- Carries current between button cells and a thin soldered lead, in a toy's battery bay. Four a toy, 800,000 a year.
- Datum: the cells' axis and the end wall of the bay.
- Cells: LR44, 11.6 mm across. The bay is a U of 6.05 mm radius round the axis, open on one side; its rim is 4.3 mm from the axis. The bay's floor is 1.2 mm thick.
- Ribs, 1.0 to 1.9 mm from the end wall, leave a slot behind them. They stop 3.9 mm either side of the axis.
- Under the axis, a slot 1.0 x 3.2 mm goes through the floor, against the end wall.
- At two places the part touches a cell directly. At the other two it carries a coil spring, 7.2 mm outside, of 0.5 mm wire.
- Load: 2 N along the axis, 125 mA at most.
- It must stay put when the cells are changed.

One piece should do for both jobs, and at 800,000 a year it belongs in a progressive die. It is stamped from 0.5 mm DC01 steel and nickel plated for contact and solder.

The plate is 9.6 mm wide, round at the bottom on a 6.0 mm radius to suit the bay, and flat 4.0 mm above the axis, just under the rim. It slides in behind the ribs.

A hollow dimple rises 2.0 mm, so its 2 mm flat top stands 2.5 mm from the wall, over 0.5 mm beyond the ribs. The cell therefore presses on the dimple and not on plastic. The dimple's 6.0 mm foot also centres the spring, which is 6.2 mm inside.

A tag 3.0 mm wide goes through the floor slot and is folded over behind it with an inside radius of 0.5 mm. The fold locks the plate in place, and a 1.5 mm hole in the tag takes the lead.

The part in build123d (millimetres):

```python
"""Contact. As set: the tag is folded over behind the wall of the bay."""

from math import radians, tan
from build123d import *

CELL_D = 11.6
TROUGH_R = CELL_D / 2 + 0.25
BAY_WALL = 1.2
CONTACT_T, CONTACT_W, CONTACT_R, CONTACT_TOP, DIMPLE_D, DIMPLE_H = 0.5, 9.6, 6.0, 4.0, 2.0, 2.0
TAG_W, TAG_DROP, TAG_L, TAG_HOLE, TAG_END = 3.0, TROUGH_R + BAY_WALL, 4.0, 1.5, 1.5  # solder tag
LOW = (Align.CENTER, Align.CENTER, Align.MIN)
STAND, HANG = (Align.CENTER, Align.MIN), (Align.CENTER, Align.MAX)


def peg(x, z, y0, y1, d, draft=0.0):
    """A round boss or core pin along y: d at y0, growing by its draft toward y1."""
    plane, length = Plane((x, y0, z), x_dir=(0, 0, 1), z_dir=(0, y1 - y0, 0)), abs(y1 - y0)
    if not draft:
        return Solid.make_cylinder(d / 2, length, plane)
    return Solid.make_cone(d / 2, d / 2 + length * tan(radians(draft)), length, plane)


def contact_plate(tag):
    """The stamped plate with its dimple; its tag reaches so far along -y."""
    foot_r = DIMPLE_D / 2 + DIMPLE_H
    with BuildPart() as plate:
        with BuildSketch():
            Circle(CONTACT_R)
            Rectangle(CONTACT_W, CONTACT_TOP, align=STAND)
            with Locations((0, CONTACT_TOP)):
                Rectangle(CONTACT_W, 12, align=HANG, mode=Mode.INTERSECT)
            Rectangle(TAG_W, tag, align=HANG)
        extrude(amount=CONTACT_T)
        fillet(plate.edges().filter_by(Axis.Z).group_by(Axis.Y)[-1], 0.8)
        with Locations((0, 0, CONTACT_T)):
            Cone(foot_r, DIMPLE_D / 2, DIMPLE_H, align=LOW)
        Cone(foot_r, DIMPLE_D / 2, DIMPLE_H, align=LOW, mode=Mode.SUBTRACT)
    return plate.part


t, knee = CONTACT_T, TAG_DROP - CONTACT_T
with BuildPart() as contact:
    add(contact_plate(knee))
    with BuildSketch(Plane.YZ):
        with Locations((-knee, 2 * t)):
            Circle(2 * t)
            Circle(t, mode=Mode.SUBTRACT)
            Rectangle(2 * t, 2 * t, align=(Align.MAX, Align.MAX), mode=Mode.INTERSECT)
        with Locations((-TAG_DROP, 2 * t)):
            Rectangle(t, TAG_L - 2 * t, align=(Align.MAX, Align.MIN))
    extrude(amount=TAG_W / 2, both=True)
    add(peg(0, TAG_L - TAG_END, -TAG_DROP + 0.2, -TAG_DROP - 1, TAG_HOLE), mode=Mode.SUBTRACT)

result = contact.part
```
